This plate tops a serving robot's round chassis and takes about 300 N from two columns. We need 2,000 a year, for indoor use. Datum: robot axis, x left, y rear, mm. Covers leave a radius of 247.

It rests on posts (M6: ±140, 185; ±195, 125), walls (M5: ±80, −78 and 0) and side posts (M4: ±227, 5 and 23). On top, with no access below, go two beams (M5: ±80, −170, 78 and 170, and the walls' screws) and a cover (M5: ±81, ±219).

M3 screws hold speakers (±202, ±41), a router (108 and 176, 0), and from below a lidar plate (±40, −158 and −194) and hangers (±199.1, −18.6; ±160.6, −40). The lidar plate's screw heads, 5.7 wide and 1.7 high, rise at ±20, −164 and −180. Cables pass at −12, 40; 150, 70; ±135, 115.

The part is a flat disc full of holes, so I laser-cut it from 3 mm mild steel. Its radius of 246 mm stays 1 mm inside the covers.

The thickness comes from the small threads. M3 gets six turns in 3 mm, so speakers, router, hangers and lidar plate need no nuts. M5 would get fewer than four turns. The beams' own screws and the cover's screws therefore get 6.4 mm holes for self-clinching nuts, which hold without a hand underneath.

On each side, two of the beam's five screws pass through plain holes into the wall below, so much of the columns' load goes straight down. Posts and side posts also get clearance holes.

Four 8 mm holes swallow the heads of the lidar's screws, and four 20 mm holes take cable grommets. There are also four 52 mm openings. The threads are drilled and tapped in a jig, and masked while the plate is powder-coated.

The model, in build123d:

```python
"""Deck."""

import math
from build123d import *

WALL = 3
BASE_R = 250
SLOT_Z = 234.5
SLOT_END = -19
SLOT_SWEEP = 29
PANEL_X = 192
COVER_W = 28
CUP_AT = (81, 219)
RAIL_BOLT_X = 80
RAIL_BOLT_Y = (-170, -78, 0, 78, 170)
GROMMET_HOLE = 20
PLATE_R = 246
DECK_T = 3
POST_AT = [(140, 185), (195, 125)]
SIDE_BOLT_X = 227
SIDE_BOLT_Y = (-9, 9)
HOUSING_BOLTS = [(RAIL_BOLT_X, y) for y in RAIL_BOLT_Y[1:3]]
LIDAR_SCREWS = [(20, -164), (20, -180)]
LIDAR_PLATE_Y = -176
LIDAR_BOLTS = (80, 36)
HANGER_BOLTS = [(-22, 22), (22, 22)]  # along a hanger's front face, and behind it
ROUTER_AT = (142, 0)
ROUTER_BOLTS = 68
SPEAKER_X, SPEAKER_BOLTS, SPEAKER_FOOT = 226, 82, 24  # a speaker's middle, its screws' distance along y, and how far they lie from its middle toward the robot's axis
DECK_DUCTS = [(-12, 40), (150, 70), (135, 115), (-135, 115)]
CLEAR = {2.2: 2.6, 3: 3.4, 3.5: 4, 4: 4.5, 5: 5.5, 6: 6.6, 8: 9}  # clearance holes, ISO 273 medium
CLINCH = {3: (4.2, 6.3, 1.5), 4: (5.4, 7.9, 2), 5: (6.4, 8.7, 2), 6: (8.7, 11, 4)}  # hole, body, height
Z = Vector(0, 0, 1)
CUT = Mode.SUBTRACT
LOW = (Align.CENTER, Align.CENTER, Align.MIN)
FAR = 300


def tan(degrees):
    return math.tan(math.radians(degrees))


def span(width, middle=0):
    return middle - width / 2, middle + width / 2


def mirrored(*points):
    return [(s * x, y) for x, y in points for s in (1, -1)]


def corners(x, y, about=(0, 0)):
    return [(about[0] + a * x, about[1] + b * y) for b in (-1, 1) for a in (1, -1)]


def facing(point, way):
    """A place whose z points along way."""
    return Plane(origin=point, z_dir=way).location


def rods(d, points, way, length, mode=Mode.ADD, tip=None):
    """Cylinders from points along way; cones, if the diameter at the tip is given."""
    with Locations(*[facing(p, way) for p in points]):
        if tip is None:
            Cylinder(d / 2, length, align=LOW, mode=mode)
        else:
            Cone(d / 2, tip / 2, length, align=LOW, mode=mode)


def bores(d, points, z=-FAR, length=2 * FAR):
    """Upright holes at the points x, y."""
    rods(d, [(x, y, z) for x, y in points], Z, length, CUT)


SLOT_WALLS = [Plane((s * PANEL_X, SLOT_END - (BASE_R - PANEL_X) * tan(SLOT_SWEEP), SLOT_Z), (1, s * tan(SLOT_SWEEP), 0), (s * tan(SLOT_SWEEP), -1, 0)) for s in (1, -1)]
HANGER_PLACES = [wall.location * Pos(0, 0, -WALL) * Rot(-90, 0, 0) for wall in SLOT_WALLS]
POSTS = mirrored(*POST_AT)
SIDE_HOLES = mirrored(*[(SIDE_BOLT_X, COVER_W / 2 + y) for y in SIDE_BOLT_Y])
RAIL_HOLES = mirrored(*[(RAIL_BOLT_X, y) for y in RAIL_BOLT_Y if (RAIL_BOLT_X, y) not in HOUSING_BOLTS])
LIDAR_HOLES = corners(LIDAR_BOLTS[0] / 2, LIDAR_BOLTS[1] / 2, (0, LIDAR_PLATE_Y))
HANGER_HOLES = [tuple((at * Pos(*p)).position)[:2] for at in HANGER_PLACES for p in HANGER_BOLTS]
SPEAKER_HOLES = corners(SPEAKER_X - SPEAKER_FOOT, SPEAKER_BOLTS / 2)
ROUTER_HOLES = [(ROUTER_AT[0] + x, ROUTER_AT[1]) for x in span(ROUTER_BOLTS)]
DECK_TAPS = {3: HANGER_HOLES + SPEAKER_HOLES + ROUTER_HOLES + LIDAR_HOLES}
CUPS = corners(*CUP_AT)

with BuildPart() as deck:
    with BuildSketch():
        Circle(PLATE_R)
        with Locations(*mirrored((195, 80), (135, -155))):
            Circle(26, mode=CUT)
    extrude(amount=DECK_T)
    for d, places in (*DECK_TAPS.items(), (CLEAR[6], POSTS), (CLEAR[5], mirrored(*HOUSING_BOLTS)), (CLEAR[4], SIDE_HOLES), (8, mirrored(*LIDAR_SCREWS)),
                      (CLINCH[5][0], RAIL_HOLES + CUPS), (GROMMET_HOLE, DECK_DUCTS)):
        bores(d, places)

result = deck.part
```
